End stops for a robot arm. If the control fails, the arm creeps into a cast anvil with its drive still pushing: 2,500 N·m at 133 mm from the joint, so 18.8 kN. Something softer than iron has to take that and recover.

It sits on a milled face, 36 by 35 mm, with an M6 thread in the middle, which is the datum. The anvil is flat and covers the whole face. We will set the anvils to suit your height, up to 25 mm. Whatever holds the piece must not loosen with time, nor touch the anvil when the piece is squeezed.

Oil mist and splashed water. Each robot has three, so 450 a year.

Polyurethane of 95 Shore A takes high pressure, recovers, and stands oil. At 450 a year a mould isn't worth its price, so the block is milled from plate.

It is 34 x 34 mm, which fits the face with a little to spare. Less the screw's pocket, about 1,040 mm² carry 18.8 kN, or 18 MPa. I expect it to give roughly a quarter of its 20 mm height, about 5 mm; that is to be tested.

A screw that clamps on polyurethane loosens as the material creeps. The hole is therefore 7.7 mm and grips a steel sleeve of 8 mm, 5 mm long, on which the M6 screw is tight. Above the sleeve an 11.5 mm pocket takes the head. A button head is 3.3 mm high, so it lies 11.7 mm below the striking face, more than twice the expected squeeze.

The model, in CadQuery:

```python
"""Buffer."""

import cadquery as cq

BUFFER_SEAT = 5
BUFFER_HOLE = 7.7
BUFFER_SINK = 11.5
BUFFER = (34, 34, 20)


def buffer_block(length, width, thickness):
    return (
        cq.Workplane("XY")
        .box(length, width, thickness, centered=(True, True, False))
        .edges("|Z")
        .fillet(3)
        .faces(">Z")
        .workplane()
        .cboreHole(BUFFER_HOLE, BUFFER_SINK, thickness - BUFFER_SEAT)
    )


result = buffer_block(*BUFFER)
```
